A rubber bellows keeps slurry off the spindle of each head in a wafer polisher. The spindle turns at up to 40 rpm and the bellows does not. This part carries the bellows' lower end on a ball bearing. Heights are from the bearing's top.

- Bearing: 6010, 50 × 80 × 16 mm, fixed on the spindle. Its inner ring turns.
- Spindle below it: 49.96 mm across.
- Bellows: a cuff of 166 mm bore and 17 mm height. At its foot, underside at −17 mm, a 2 mm lip reaches out to 230 mm.
- A ring on the lip has six M4 threads on a 204 mm circle, for screws from below.
- A hub turns underneath, 116 mm across, with its top at −26.3 mm. It tilts by 1°.
- Alkaline slurry splashes the underside.
- Production: 160 a year.

The flange hangs on a bearing and carries little but the bellows, so it can be plastic. I turn it from a slice of acetal rod: it does not rust, bears the splashes, and is light on a head that rises and falls.

Its depth is 22 mm: 16 mm for the bearing, 2 mm of free space, and a 4 mm floor. This leaves 4.3 mm above the hub, whose edge rises by only 58 × 0.0175 = 1 mm when it tilts.

The free space is 72 mm wide, so the flange touches the outer ring alone and the turning inner ring runs clear. The floor's 51 mm bore leaves 0.5 mm round the spindle and keeps most splashes out.

The bearing's seat is 0.2 mm tight. As plastic may relax, three M5 screws with wide washers also hook over the outer ring.

A 166 mm neck fills the bellows' cuff, and a 5 mm thick rim, 230 mm across, backs its lip, with six 4.5 mm holes for the ring's screws.

CAD program (build123d, mm):

```python
"""Bellows flange. Its underside is z = 0; the bearing's top, from which the brief counts heights, is at z = 22."""

import math
from build123d import *

CLEAR = {3: 3.4, 4: 4.5, 5: 5.5, 6: 6.6, 8: 9, 10: 11, 12: 13.5}
BLIND = 14
EDGE = 0.5
BOOT_D = 230
BOOT_T = 5
BOOT_NECK = 166
BOOT_GRIP = 0.2
BOOT_BOLT_R = 47
CUFF = 17
LIP_BOLT_R = 102
QUILL_D = 50
BOOT_BEARING = (50, 80, 16)


def circle_of(radius, count, start=0):
    return [(radius * math.cos(a), radius * math.sin(a)) for a in (math.radians(start + 360 * k / count) for k in range(count))]


def level(z):
    return Plane.XY.offset(z)


def circles(plane, points, d):
    with BuildSketch(plane) as sketch:
        with Locations(*points):
            Circle(d / 2)
    return sketch.sketch


def outline(plane, points):
    """A closed outline through (u, v) or (u, v, corner radius)."""
    corners = [p[:2] for p in points]
    clockwise = sum(a[0] * b[1] - a[1] * b[0] for a, b in zip(corners, corners[1:] + corners[:1])) < 0
    with BuildSketch(plane) as sketch:
        Polygon(*(corners[::-1] if clockwise else corners), align=None)
        for u, v, radius in (p for p in points if len(p) == 3):
            fillet(sketch.vertices().sort_by_distance((u, v, 0))[0], radius)
    return sketch.sketch


def half_section(z, outside, inside, zero=0, edge=EDGE):
    """A turned piece from z upward, with its square corners chamfered. Its steps outside and inside are (diameter, z at which it ends); a cone adds its last diameter."""
    def corners(lengths, size):
        starts = [z] + [length[1] for length in lengths]
        points = [(d / 2, at - zero) for start, (first, end, *last) in zip(starts, lengths) for d, at in ((first, start), ((last or [first])[0], end))]
        return [(Vector(point), size) for point in dict.fromkeys(points)]

    rim, points = corners(outside, edge) + corners(inside, min(edge, EDGE))[::-1], []
    for (a, _), (b, size), (c, _) in zip(rim[-1:] + rim, rim, rim[1:] + rim[:1]):
        square = abs((b - a).dot(c - b)) < 1e-6 and (b - a).cross(c - b).Z > 0 and b.X > 0
        chamfered = size and square and min((b - a).length, (c - b).length) > 2 * size
        points += [b + (a - b).normalized() * size, b + (c - b).normalized() * size] if chamfered else [b]
    return outline(Plane.XZ, [(point.X, point.Y) for point in points])


CUT = Mode.SUBTRACT
LIP_SCREWS = circle_of(LIP_BOLT_R, 6)
BOOT_SCREWS = circle_of(BOOT_BOLT_R, 3)

top, (_, seat, width) = BOOT_T + CUFF, BOOT_BEARING
with BuildPart() as flange:
    revolve(half_section(0, [(BOOT_D, BOOT_T), (BOOT_NECK, top)], [(QUILL_D + 1, top - width - 2), (seat - 8, top - width), (seat - BOOT_GRIP, top)]), Axis.Z)
    extrude(circles(level(top), BOOT_SCREWS, 5), -BLIND, mode=CUT)
    extrude(circles(Plane.XY, LIP_SCREWS, CLEAR[4]), BOOT_T, mode=CUT)

result = flange.part
```
